Roller chains on a field machine stretch and need something to take up their slack run. This roller turns on a fixed steel sleeve, 12 mm outside and 28 mm long, that is clamped between two flat faces and can be moved along a slot. Seven are fitted to each machine, 840 a year, on chains of two sizes, the wider 19 mm across its pins. The fastest chain runs at about 1 m/s. Loads are light, but soil gets in and nobody will grease it.

Acetal runs dry on steel and is kind to the chain, so the roller needs neither a bearing nor grease. At 28 mm diameter it turns about 11 times a second under the fastest chain. Its bore then slides on the sleeve at 11 × π × 12 = 0.4 m/s, which suits the material under a light load.

The bore is 12.2 mm, 0.2 over the sleeve. The roller is 27.4 mm long, so it keeps 0.3 mm free at each end when the sleeve is clamped. That length also leaves about 4 mm beside the wider chain, so one plain roller serves both sizes and needs no flanges. It is turned from bar, with its edges chamfered.

The model, in FreeCAD:

```python
"""Chain rider."""

import FreeCAD as App
import Part
from FreeCAD import Vector

RIDER_D, RIDER_L = 28, 28  # each chain has a roller on its slack run, clamped in a slot


def make_chain_rider(edge=0.5):
    start = Vector(0, 0, 0.3)
    length = RIDER_L - 2 * 0.3
    roller = Part.makeCylinder(RIDER_D / 2, length, start)
    roller = roller.cut(Part.makeCylinder(12.2 / 2, length, start))
    # both ends chamfered, outside and inside
    rims = [e for e in roller.Edges if isinstance(e.Curve, Part.Circle)]
    return roller.makeChamfer(edge, rims)


result = make_chain_rider()
Part.show(result)
```
